We need one cross member to hold the front end of the left rear wheel's carrier on a small rover. All positions are measured sideways from the rover's centre plane.

Two lengthwise rails, each 7.94 wide, pass under it at 88 and 130; an M3 bolt passes through each. The carrier hangs at 160. Its top face is 7.94 wide, level with the rail tops, and has a vertical M3 thread. Battery tray spacers of 5.5 diameter stand on the member over the two rail bolts. Their matching seats elsewhere are 7.94 above the rails, so these must be too.

The wheel pushes up at 195. With the rover rocking on two wheels, this member's share is 15 N, plus up to 12 N sideways at the floor, 76 below its centreline. The tyre's inner face is at 174. Weight matters, and the rover runs indoors.

The tray seats set the height at 7.94 mm, which is 5/16 in square stock, so a sawn length of 6063-T6 needs no machining on its faces. I take tube with a 1 mm wall: 27.8 mm² of metal against 63 for solid bar.

The bending is worst over the outer rail: 15 N x (195 - 130) + 12 N x 76 = 1,890 N mm. A bolt hole goes through top and bottom walls there and leaves a section modulus of 37.7 mm³, so the stress is 50 MPa. That is moderate for this alloy.

Three 3.2 mm holes at 88, 130 and 160 clear the M3 screws. The tube runs 4 mm past the outer holes, from 84 to 164, which makes it 80 long and leaves 10 mm to the tyre. The screws must be tightened gently, since they squeeze a hollow section.

The model, in FreeCAD:

```python
"""Carrier rung left."""

import FreeCAD as App
import Part
from FreeCAD import Vector

BAR, WALL = 7.938, 1  # 5/16 in square bar and tube for the 8 mm sections
CLEAR = {2: 2.2, 3: 3.2}
INNER_Y = 88
OUTER_Y = 130
OVER = 4  # a bar runs this far past its last hole
CARRIER_Y = 160


def holes(d, points, along=Vector(0, 0, 1), reach=400):
    """Through holes in the part that is being built."""
    return [Part.makeCylinder(d / 2, reach, p - along * (reach / 2), along) for p in points]


start = INNER_Y - OVER
end = CARRIER_Y + OVER
upright = (INNER_Y, OUTER_Y, CARRIER_Y)

bore = BAR - 2 * WALL
p = Part.makeBox(end - start, BAR, BAR, Vector(start, -BAR / 2, -BAR / 2))
p = p.cut(Part.makeBox(end - start, bore, bore, Vector(start, -bore / 2, -bore / 2)))
p = p.cut(holes(CLEAR[3], [Vector(x, 0, 0) for x in upright]))

result = p
Part.show(result)
```
